An encoder cable leaves a motor's rear cover through an M12 x 1.5 gland, and this small piece carries the gland on the aluminium cover's flat side face. That face is 24 mm wide, including side edges rounded at 2 mm, and 28 mm high. From its centre outward it has a 13 mm hole, an O-ring in a recess of 17 mm diameter, and four M2.5 threads on a 16 mm square. The gland has a thread 6 mm long, a hexagon of 14 mm across flats and a 16 mm sealing ring, 1 mm thick. It must take the gland's tightening and an occasional pull on the cable, in dusty, splashed surroundings. Needed: 300 a year.

Aluminium 6061 matches the cover, so there is no corrosion pair between them. The outline is laser cut and the holes are drilled and tapped in a jig.

A 22 mm square stays 1 mm inside the 24 mm width on each side, reaching just over the rounded edges, and covers the O-ring's recess completely. Its 3 mm corners are centred on the screw holes, so the margin stays even round each one.

The plate is 4 mm thick. That gives the gland 2.7 turns of thread, enough for a cable gland, and the 1 mm of thread that comes through has room in the 13 mm hole behind.

The four 2.9 mm holes lie 11.3 mm from the centre. An M2.5 cap head, 4.5 mm wide, then clears the gland's hexagon by about 1 mm, so the screws can be tightened with the gland in place.

The part in CadQuery (millimetres):

```python
"""Gland plate."""

import cadquery as cq

GLAND_PLATE = 22
GLAND_PLATE_T = 4
GLAND_PLATE_PITCH = 16
GLAND_PLATE_SCREW = 2.5
GLAND_D = 12


def pinwheel(x, y):
    return [(x, y), (-y, x), (-x, -y), (y, -x)]


GLAND_PLATE_SCREWS = pinwheel(GLAND_PLATE_PITCH / 2, GLAND_PLATE_PITCH / 2)
CLEAR = {2.5: 2.9, 3: 3.4, 4: 4.5, 6: 6.6, 8: 9}  # ISO 273


plate = (
    cq.Workplane("XY")
    .rect(GLAND_PLATE, GLAND_PLATE)
    .extrude(GLAND_PLATE_T)
    .edges("|Z")
    .fillet(3)
    .faces(">Z")
    .workplane(origin=(0, 0, GLAND_PLATE_T))
    .hole(GLAND_D)
    .pushPoints(GLAND_PLATE_SCREWS)
    .hole(CLEAR[GLAND_PLATE_SCREW])
)

result = plate
```
